A glazed hood stands on the steel frame of a welding cell. Its rear bottom member is yours. It is 2150 mm long, and the strip it stands on is 32 mm wide, between the frame's rear face and the deck.

Positions run from mid-length. Posts 30 mm square stand on it at 0 and 1060 mm either side, each with an M6 thread up its middle, 18 deep. The frame offers M6 threads at 250 and 850 either side, 15 mm in from its rear face. Those threads start 4 mm below the surface.

Between the posts stand two panes 5 mm thick. Their lower edges must be held 6.5 mm deep along their whole length, with room to grow when warm, and no screw may touch them. The posts are fitted before the member goes onto the frame. Arc light must not leak under the panes. Yearly need: 12.

The panes want a groove along the whole length, which slotted profile has already. I saw 30 x 30 profile in 6063-T6 to 2150 mm. Its slot is 6.2 wide and 9 deep, so a pane standing 6.5 in keeps 2.5 mm to grow. That much cover leaves arc light no straight way under the pane, and a soft strip keeps it from rattling.

Two sets of screws pass through it in opposite directions. The post screws come from below, with their heads sunk so that the sill lies flat on the frame. The seat is 10 mm deep, just past the slot's floor, where the core is solid.

The frame screws come from above, through the groove that holds the panes. At the same 10 mm depth their 6 mm heads would stand where the panes go. I sink them 19 mm instead, so the head's top is 13 below the surface, and an M6 x 25 still reaches 14 mm into the frame. The counterbores are cut on the router, then the sill is anodised.

CAD program (build123d, mm):

```python
"""Rear sill, drawn upside down: the face that lies on the frame is at the top."""

from build123d import *

FRONT = (0, -1, 0)
UP = (0, 0, 1)
DOWN = (0, 0, -1)
BOTH = (-1, 1)
CLEAR = {3: 3.4, 4: 4.5, 5: 5.5, 6: 6.6, 8: 9, 10: 11}
SINK = {3: 6.5, 4: 7.8, 5: 9.5, 6: 11, 8: 14, 10: 18}
WIDTH = 2150
PROFILE, PROFILE_CORNER, PROFILE_BORE = 30, 2, 5
SLOT, SLOT_LIP, SLOT_WIDE, SLOT_DEEP, SLOT_FLOOR = 6.2, 2.5, 15, 9, 7
POST_X = WIDTH / 2 - PROFILE / 2
HOOD_SINK, SILL_SINK = 10, 19
SILL_SCREWS = (-850, -250, 250, 850)
HINGE_GAP = 6.5
PIVOT_X = POST_X - PROFILE - HINGE_GAP
BUSH = 14
BUSH_DEEP = 13


def face_at(point, way):
    """A plane at a point whose normal is way."""
    return Plane(origin=point, z_dir=way)


def either(half):
    return -half, half


def holes(points, way, d, depth, lead_in=0):
    """Holes into a face that looks along way."""
    with Locations(*[face_at(p, way) for p in points]):
        Cylinder(d / 2, depth, align=(Align.CENTER, Align.CENTER, Align.MAX), mode=Mode.SUBTRACT)
        if lead_in:
            Cone(d / 2, d / 2 + lead_in, lead_in, align=(Align.CENTER, Align.CENTER, Align.MAX), mode=Mode.SUBTRACT)


def counterbored(points, way, m, depth, sink):
    holes(points, way, CLEAR[m], depth)
    holes(points, way, SINK[m], sink)


def profile_section():
    edge, run = PROFILE / 2, (SLOT_WIDE - SLOT_FLOOR) / 2
    side = [(edge, SLOT / 2), (edge - SLOT_LIP, SLOT / 2), (edge - SLOT_LIP, SLOT_WIDE / 2),
            (edge - SLOT_DEEP + run, SLOT_WIDE / 2), (edge - SLOT_DEEP, SLOT_FLOOR / 2)]
    with BuildSketch() as section:
        RectangleRounded(PROFILE, PROFILE, PROFILE_CORNER)
        with PolarLocations(0, 4):
            Polygon(*side, *[(x, -y) for x, y in reversed(side)], align=None, mode=Mode.SUBTRACT)
        Circle(PROFILE_BORE / 2, mode=Mode.SUBTRACT)
    return section.sketch


def profile(length, tapped_ends=False):
    """A length of hood profile along X, centred."""
    extrude(Plane.YZ * profile_section(), length / 2, both=True)
    if tapped_ends:
        for s in BOTH:
            holes([(s * length / 2, 0, 0)], (s, 0, 0), 6, 18)


def along(xs, y, z):
    return [(x, y, z) for x in xs]


EDGE = PROFILE / 2
POST_XS = (-POST_X, 0, POST_X)


def long_rail(sill, pivots):
    """A front or rear rail, drawn with its outer face up: the posts are screwed through it."""
    profile(WIDTH)
    counterbored(along(POST_XS, 0, EDGE), UP, 6, PROFILE, HOOD_SINK)
    if sill:
        counterbored(along(SILL_SCREWS, 0, -EDGE), DOWN, 6, PROFILE, SILL_SINK)
    else:
        holes(along(POST_XS, -EDGE, 0), FRONT, 5.5, PROFILE)  # for the key that tightens the roof bars
    if pivots and not sill:
        holes(along(either(PIVOT_X), 0, -EDGE), DOWN, BUSH - 0.02, PROFILE)  # a door's upper pin comes out through here, and the door then lifts off
    elif pivots:
        depth, drill = BUSH_DEEP + 3, (BUSH - 0.5) / 2
        holes(along(either(PIVOT_X), 0, -EDGE), DOWN, BUSH - 0.02, depth)
        with Locations(*along(either(PIVOT_X), 0, depth - EDGE)):
            Cone(drill, 0, 0.6 * drill, align=(Align.CENTER, Align.CENTER, Align.MIN), mode=Mode.SUBTRACT)  # the drill's point


with BuildPart() as rail:
    long_rail(sill=True, pivots=False)

result = rail.part
```
